This is the bone inside a robot's rigid arm: it carries one side of a serving tray from the shoulder.

Datum: the upper arm's centreline, heights from the floor.

- Shoulder plate: flat steel against the arm's inner side, reaching down to 1,166 mm
- Tray: a steel block 12.7 mm wide and 70 long stands on the forearm, from 268 to 338 mm ahead. The forearm's axis lies at 952 mm.
- Cable: enters at the top with its 8 mm plug and leaves upward 259 mm ahead, in a sleeve for a 12 mm hole
- Cover: its inside is 58 mm wide at the upper arm and narrows to 36 x 32 at the wrist, 235 mm ahead. Its elbow follows a 45 mm radius.

The steady load is 65 N, 313 mm ahead. A guest leaning on the tray's corner adds 116 N at 459 mm. 300 a year; one shape for both arms, please.

The two loads add up to 65 x 0.313 + 116 x 0.459 = 74 N m in the upper arm. A tube suits that best, since it also hides the cable.

A 19.05 x 2.5 mm tube has a section modulus of 478 mm³, so the stress is 155 MPa; S355 leaves a factor of 2.3. Its 14 mm bore passes the plug, and its outside leaves room in the 32 mm wrist.

It is bent once, at the cover's 45 mm radius. The top ends at 1,203 mm, which gives 37 mm alongside the shoulder plate for welding. The front end is flush with the tray's block at 338 mm.

The cable's 12 mm hole is drilled in the upper wall only. At 259 mm ahead the moment has dropped to about 27 N m. I estimate 135 MPa in the weakened section, still less than in the upper arm; the hole's edge is to be tested. Left and right are the same piece, powder-coated after welding.

The part in OpenSCAD (millimetres):

```openscad
// Arm support.

$fn = 128;

FOREARM_Z = 952;
ELBOW_R = 45;
HAND_LEAD_Y = -259;
ARM_LEAD_HOLE = 12;
SUPPORT_D = 19.05;
SUPPORT_WALL = 2.5;
SUPPORT_TOP = 1203;
SUPPORT_END = -338;
eps = 0.01;

module tube_section() {
    difference() {
        circle(d = SUPPORT_D);
        circle(r = SUPPORT_D / 2 - SUPPORT_WALL);
    }
}

module upright() {
    translate([0, 0, FOREARM_Z + ELBOW_R - eps])
        linear_extrude(SUPPORT_TOP - FOREARM_Z - ELBOW_R + eps)
            tube_section();
}

module elbow() {
    translate([0, -ELBOW_R, FOREARM_Z + ELBOW_R])
        rotate([0, 90, 0])
            rotate_extrude(angle = 90)
                translate([ELBOW_R, 0])
                    tube_section();
}

module forearm() {
    translate([0, -ELBOW_R + eps, FOREARM_Z])
        rotate([90, 0, 0])
            linear_extrude(-SUPPORT_END - ELBOW_R + eps)
                tube_section();
}

difference() {
    union() {
        upright();
        elbow();
        forearm();
    }
    // lead hole, through the upper wall only
    translate([0, HAND_LEAD_Y, FOREARM_Z])
        cylinder(d = ARM_LEAD_HOLE, h = SUPPORT_D);
}
```
